The sheet-metal hood of a trolley's control box is lowered over the beams, so its side walls have slots open at the bottom. Each slot must be sealed against dust and dripping water, on the inside. Datum: the beam's axis.

- Slot: 51 mm wide, with a round top about the axis.
- Behind it stands a flat post 76 mm wide, from 75 mm below the axis to 30 mm above. Its edges are bevelled 1.5 mm at the sides and top. A tongue on its face, 50 mm wide, 5 mm high and with a round top about the axis, stands in the slot and must stay clear of the seal.
- The post stands on the box's floor, which has a seal of its own round its edge. So the slot needs none below the post.
- Between wall and post there is 1 mm, more or less, since the hood is welded.
- Two M4 screws cross the gap 31.5 mm to each side, 50 mm below the axis.
- The seal must stay on the hood when it is lifted off, and slide down past the post when it returns.
- Number: 240 a year.

A gap that varies with welding calls for something soft, so this is closed-cell foam, which also keeps water from soaking through. It is 1.5 mm thick and squeezed by a third in the nominal gap. That leaves it some reserve where the hood is a little wide, and some give where it is narrow.

It is self-adhesive and stuck to the hood's inside, so it travels with the hood. The outline is the post's, 76 x 105 mm, which leaves 12.5 mm of foam beside the slot and 4.5 mm above its round top. Inside the post's bevels, 11 and 3 mm of that are fully squeezed. The cut-out matches the slot and is open below, so the gasket drops over the beam with the wall.

Two 4.5 mm holes pass the screws, which squeeze the foam right beside the slot. Laser cutting needs no die.

The part in FreeCAD (millimetres):

```python
"""Post gasket. Stuck inside the hood round a slot. It seals the slot, and takes up what the welded hood is off its width."""

import FreeCAD as App
import Part
from FreeCAD import Vector

CLEAR = {3: 3.4, 4: 4.5, 5: 5.5}
BEAM_Z = 185
BOX_Z = 98
FLOOR_Z = 110
POST_W = 76
POST_TOP = 215
TONGUE_W = 50
HOOD_SCREW_Y = 31.5
HOOD_SCREW_Z = 135
POST_GASKET_T = 1.5
POST_HOOD_HOLES = [(s * HOOD_SCREW_Y, HOOD_SCREW_Z - BEAM_Z) for s in (-1, 1)]

gasket = Part.makeBox(POST_W, POST_TOP - FLOOR_Z, POST_GASKET_T,
                      Vector(-POST_W / 2, FLOOR_Z - BEAM_Z, 0))
corners = [e for e in gasket.Edges if e.BoundBox.ZLength > POST_GASKET_T / 2]
gasket = gasket.makeFillet(3, corners)

# The slot is round at the top and open at the bottom
r = (TONGUE_W + 1) / 2
low = BOX_Z - BEAM_Z
slot = Part.Wire([
    Part.LineSegment(Vector(-r, low, 0), Vector(r, low, 0)).toShape(),
    Part.LineSegment(Vector(r, low, 0), Vector(r, 0, 0)).toShape(),
    Part.Arc(Vector(r, 0, 0), Vector(0, r, 0), Vector(-r, 0, 0)).toShape(),
    Part.LineSegment(Vector(-r, 0, 0), Vector(-r, low, 0)).toShape(),
])
gasket = gasket.cut(Part.Face(slot).extrude(Vector(0, 0, POST_GASKET_T)))

for x, y in POST_HOOD_HOLES:
    gasket = gasket.cut(Part.makeCylinder(CLEAR[4] / 2, POST_GASKET_T, Vector(x, y, 0)))

result = gasket
Part.show(result)
```
